- Back half of a toy hand, in which the whole mechanism is laid during assembly.
- Datum: knuckle line y = 0, centreline x = 0, parting z = 0, back side -z.
- Yoke: crossbar underside z = -2.4, front edge y = -10. Its tail, 11.6 wide at x = -4.6, reaches down to z = -5.7 and back to y = -41. It slides 18 mm rearwards and can push sideways with 84 N at each end of the tail.
- Spring: 6 diameter at x = -4.6, z = -2.8, seated at y = -62. It must not push the yoke out before the rod is hooked in.
- Knuckle pin: 2.5 diameter, 61 long, z = -3. Four fingers, 11.5 wide and 11 deep, at x = ±7.75 and ±23.25, must stop when straight.
- Arm: tube 23 x 11.5, corners 4.4, ending at y = -64. At (0, -75) it has a hole of 8.5 in its back wall, for this shell's boss, and of 5.1 in its front wall, for the palm half's post. A rod of 1.8 runs out of its end to the yoke, at x = 3.8, z = 0.
- Palm half: posts 4.6 with 1.8 pilots at (±15.5, -7) and (0, -75), faces z = -3. Behind the knuckles its rim has a lip 0.9 thick, which reaches down to z = -1.2.
- 200,000 a year.

Since everything is laid in from above, each seat is open towards the parting, and the shell moulds in ABS without slides. Walls are 2 mm.

- **Yoke guides:** two ribs 12.0 mm apart leave the tail 0.2 mm on each side. They are 1.6 mm thick, and against the 84 N a gusset stands behind them every 8 mm.
- **Spring:** it lies between two ribs at the wrist wall, on a floor rib that also carries the tail.
- **Yoke stop:** a short rib begins 0.5 mm in front of the crossbar. The yoke drops behind it and stays against the spring.
- **Knuckle pin:** a slot 2.7 mm wide crosses the shell, with a seat between the fingers and outside them.
- **Fingers:** the shell reaches 4 mm beyond the knuckle line, and this ledge stops the fingers when straight.
- **Screws:** bosses of 8 mm have wells for the heads. With 1.6 mm under the head, a 2.3 x 8 screw grips 6.4 mm of post.

CAD program (CadQuery, mm):

```python
"""Back shell."""

from math import radians, tan
import cadquery as cq

WALL, RIB, DRAFT, PLAY = 2, 1.2, 1.5, 0.2
HALF = 8  # depth of the shell at wrist and knuckles
LIP_H = 1.2
RELIEF = 0.6  # depth of the ornament
CLEAR_D = 2.6
WELL_D = 4.8
BOSS_D = 8
BOSS_FACE = -3
SCREW_SEAT = -4.6
SHAFT_W, SHAFT_H, SHAFT_R = 23, 11.5, 4.4
SHAFT_TO = 360
END_PLAY = 0.4
ROD_D, ROD_X = 1.8, 3.8
SHAFT_SQUEEZE = 0.1  # the shells close so much on the tube
SLOT_TRAVEL = 18
KNUCKLE_Y, PALM_W, PALM_L, PALM_EDGE = 424, 63, 51, 5
LEDGE = 4  # the back shell reaches so far under the fingers, and stops them when straight
PALM = [(PALM_W / 2, 0, 0), (PALM_W / 2, -32, 45), (15, -PALM_L, 6)]
BACK_FACE = [(LEDGE + 1, HALF), (-18, 9.5), (-41, 10.5), (-PALM_L - 1, 10.5)]
WRIST_W, WRIST_END, WRIST_EDGE = 28, -84.5, 4
WRIST_BANDS, STUD_ROWS, STUD_PITCH = [(-62.5, 3.5), (-75.5, 2), (-82, 4.5)], (-66.5, -71.8), 4.5
KNUCKLE_SCREWS, WRIST_SCREW = [(-15.5, -7), (15.5, -7)], (0, -75)
HAND_SCREWS = [*KNUCKLE_SCREWS, WRIST_SCREW]
PALM_OUTLINE = PALM + [(-x, y, r) for x, y, r in reversed(PALM)]
WRIST_OUTLINE = [(x * WRIST_W / 2, y, 0) for x, y in ((-1, WRIST_END), (1, WRIST_END), (1, 10 - PALM_L), (-1, 10 - PALM_L))]
FINGER_W = 11.5
FINGER_H = 11
FINGER_PITCH = 15.5
FINGER_X = [(k - 1.5) * FINGER_PITCH for k in range(4)]
PIVOT_Z = -3
PIN_D = 2.5
PIN_L = 61
PIN_SEAT = 4.4
YOKE_Y = -10
YOKE_T = 2.4
TAIL_END, TAIL_BACK, RAIL_T, GUIDE_T, GUSSET_PITCH = -41, -5.7, 2.5, 1.6, 8
SPRING_X, SPRING_ROOM = -4.6, 6.6


def outline(corners, inset=0, plane="XY", origin=(0, 0, 0)):
    """A closed wire through rows of x, y and corner radius, drawn in by inset; the first corner is sharp."""
    wire = cq.Workplane(plane, origin=origin).moveTo(*corners[0][:2])
    for before, (x, y, r), after in zip(corners, corners[1:], corners[2:] + corners[:1]):
        if not r:
            wire = wire.lineTo(x, y)
            continue
        corner = cq.Vector(x, y)
        back = (cq.Vector(*before[:2]) - corner).normalized()
        on = (cq.Vector(*after[:2]) - corner).normalized()
        reach = r / tan(back.getAngle(on) / 2)
        start, end = corner + back * reach, corner + on * reach
        wire = wire.lineTo(start.x, start.y).tangentArcPoint((end.x, end.y), relative=False)
    wire = wire.close()
    return wire.offset2D(-inset, "intersection") if inset else wire


def block(x, y, z):
    """A box between three pairs of limits."""
    return (
        cq.Workplane("XY")
        .box(x[1] - x[0], y[1] - y[0], z[1] - z[0], centered=False)
        .translate((x[0], y[0], z[0]))
    )


def rib(x, y, z):
    """A drafted rib between two pairs of limits, from its crest z[0] to its root z[1]."""
    return (
        cq.Workplane("XY", origin=(sum(x) / 2, sum(y) / 2, z[0]))
        .rect(x[1] - x[0], y[1] - y[0])
        .extrude(z[1] - z[0], taper=-0.6)
    )


def socket(start, end):
    """The room of the shaft in a pair of shells, whose end wall and cradle clamp it."""
    y0, y1, slope = start - END_PLAY, end + END_PLAY, SHAFT_H * tan(radians(0.6))
    ends = (
        cq.Workplane("YZ")
        .polyline([(y0, 0), (y0 + slope, -SHAFT_H), (y1 - slope, -SHAFT_H),
                   (y1, 0), (y1 - slope, SHAFT_H), (y0 + slope, SHAFT_H)])
        .close()
        .extrude(SHAFT_W, both=True)
    )
    return (
        cq.Workplane("XZ", origin=(0, y0, 0))
        .rect(SHAFT_W, SHAFT_H - SHAFT_SQUEEZE)
        .extrude(y0 - y1)
        .edges("|Y")
        .fillet(SHAFT_R)
        .intersect(ends)
    )


def girdle(width, edge, y, length, ends, middle):
    """A length of the wrist, drawn in by one amount at its ends and by another between them."""
    half, slope = length / 2, abs(ends - middle)
    sections = []
    for step, inset in ((-half, ends), (slope - half, middle), (half - slope, middle), (half, ends)):
        x, z = width / 2 - inset, HALF - inset
        top = x - z * tan(radians(DRAFT))
        corners = [(-x, 0, 0), (x, 0, 0), (top, z, edge - inset), (-top, z, edge - inset)]
        sections.append(outline(corners, plane="XZ", origin=(0, y + step, 0)).val())
    return cq.Workplane(obj=cq.Solid.makeLoft(sections, True))


def boss():
    """Screw boss of a back shell."""
    root = -HALF + RELIEF + PLAY
    root_r = BOSS_D / 2 + (BOSS_FACE - root) * tan(radians(1))
    return (
        cq.Workplane("XZ")
        .polyline([(0, BOSS_FACE), (BOSS_D / 2, BOSS_FACE), (root_r, root), (0, root)])
        .close()
        .revolve(360, (0, 0, 0), (0, 1, 0))
    )


def well():
    """Counterbore and clearance hole of a boss."""
    mouth = SCREW_SEAT - HALF
    mouth_r = WELL_D / 2 + HALF * tan(radians(1))
    return (
        cq.Workplane("XZ")
        .polyline([(0, BOSS_FACE), (CLEAR_D / 2, BOSS_FACE), (CLEAR_D / 2, SCREW_SEAT),
                   (WELL_D / 2, SCREW_SEAT), (mouth_r, mouth), (0, mouth)])
        .close()
        .revolve(360, (0, 0, 0), (0, 1, 0))
    )


def hand_plan(inset, height):
    return outline(PALM_OUTLINE, inset).extrude(height).union(outline(WRIST_OUTLINE, inset).extrude(height))


def hand_rim(outer, inner, height):
    """Lip or rebate along the rim, which ends behind the knuckles."""
    front = block((-PALM_W, PALM_W), (-PIN_SEAT - 1, PALM_W), (-HALF, HALF))
    return hand_plan(outer, height).cut(hand_plan(inner, height)).cut(front)


def wrist_form(inset):
    return (
        outline(WRIST_OUTLINE, inset)
        .extrude(HALF - inset, taper=DRAFT)
        .faces(">Z")
        .edges("|Y")
        .fillet(WRIST_EDGE - inset)
    )


def hand_form(inset):
    """The outside of a hand shell, drawn in by inset."""
    face = [(y, z - inset) for y, z in BACK_FACE]
    front = 0 if inset else LEDGE
    profile = (
        cq.Workplane("YZ")
        .spline(face, tangents=[(-1, 0), (-1, 0)])
        .lineTo(face[-1][0], -1)
        .lineTo(face[0][0], -1)
        .close()
        .extrude(PALM_W, both=True)
    )
    form = (
        outline([(x, y or front, r) for x, y, r in PALM_OUTLINE], inset)
        .extrude(3 * HALF, taper=DRAFT)
        .intersect(profile)
    )
    form = form.edges().filter(lambda e: e.BoundingBox().zmin > 1 and e.Center().y < -5).fillet(PALM_EDGE - inset)
    if not inset:
        form = form.edges().filter(lambda e: e.Center().z > 1 and e.Center().y > -1).fillet(1.2)
    return form.union(wrist_form(inset))


def hand_openings():
    """Shaft socket and rod passage, the four notches for the fingers, and the knuckle pin's slot."""
    end, w, pin = SHAFT_TO - KNUCKLE_Y, FINGER_W / 2 + PLAY, (PIN_D + PLAY) / 2
    return [socket(WRIST_END - 1, end),
            block((ROD_X - ROD_D / 2 - PLAY, ROD_X + ROD_D / 2 + PLAY), (end - 1, end + 2 * WALL), (-LIP_H, LIP_H)),
            rib((-(PIN_L + PLAY) / 2, (PIN_L + PLAY) / 2), (-pin, pin), (PIVOT_Z - pin, 1)),
            *[rib((x - w, x + w), (-PIN_SEAT - PLAY, LEDGE + 1), (-(FINGER_H + PLAY) / 2, 1)) for x in FINGER_X]]


def hand_ribs():
    """Width, length and crest of each rib in a hand shell."""
    end, guide, thin = SHAFT_TO - KNUCKLE_Y, SPRING_ROOM / 2 + RAIL_T + PLAY, lambda x: (x - RIB / 2, x + RIB / 2)
    wall, pocket = ((-WRIST_W, WRIST_W), (end - WALL, end + WALL), 0), (end + 1, TAIL_END - SLOT_TRAVEL - 2 * PLAY)
    crest = YOKE_T + PLAY
    ribs = [wall, ((-PALM_W, PALM_W), (-PIN_SEAT, 0), 0),  # seats of shaft, spring and knuckle pin
            (thin(SPRING_X), (end + 1, YOKE_Y), PLAY - TAIL_BACK),  # the spring's floor
            ((0, GUIDE_T), (YOKE_Y + 0.5, 1 - PIN_SEAT), PLAY)]  # holds the yoke against the spring until the rod is hooked in
    for way in (-1, 1):  # the yoke's guides, their gussets and the spring's pocket
        beside = lambda a, b: sorted((SPRING_X + way * a, SPRING_X + way * b))
        ribs += [(beside(guide, guide + GUIDE_T), (end + 1, YOKE_Y + 1), crest), (beside(SPRING_ROOM / 2, SPRING_ROOM / 2 + RIB), pocket, crest),
                 *[(beside(guide + 1, guide + HALF), thin(YOKE_Y - 3 - k * GUSSET_PITCH), crest) for k in range(6)]]
    return ribs


def hand_shell():
    """The hand's shell with its ornament and ribs, open towards -z."""
    body = hand_form(0)
    for y, length in WRIST_BANDS:
        body = body.union(girdle(WRIST_W, WRIST_EDGE, y, length, 0.1, -0.4))
    studs = (
        cq.Workplane("XY", origin=(0, 0, HALF - 0.5))
        .pushPoints([(k * STUD_PITCH, y) for y in STUD_ROWS for k in range(-2, 3)])
        .sphere(1.1)
    )
    body = body.union(studs).cut(hand_form(WALL))

    first, *others = [rib(x, y, (crest, 3 * HALF)) for x, y, crest in hand_ribs()]
    ribs = first
    for other in others:
        ribs = ribs.union(other)
    return body.union(ribs.intersect(hand_form(WALL / 2)))


shell = hand_shell().mirror("XY")
shell = shell.cut(hand_rim(WALL / 2, WALL + PLAY, -LIP_H - PLAY))
for opening in hand_openings():
    shell = shell.cut(opening)
for x, y in HAND_SCREWS:
    shell = shell.union(boss().translate((x, y, 0))).cut(well().translate((x, y, 0)))

result = shell
```
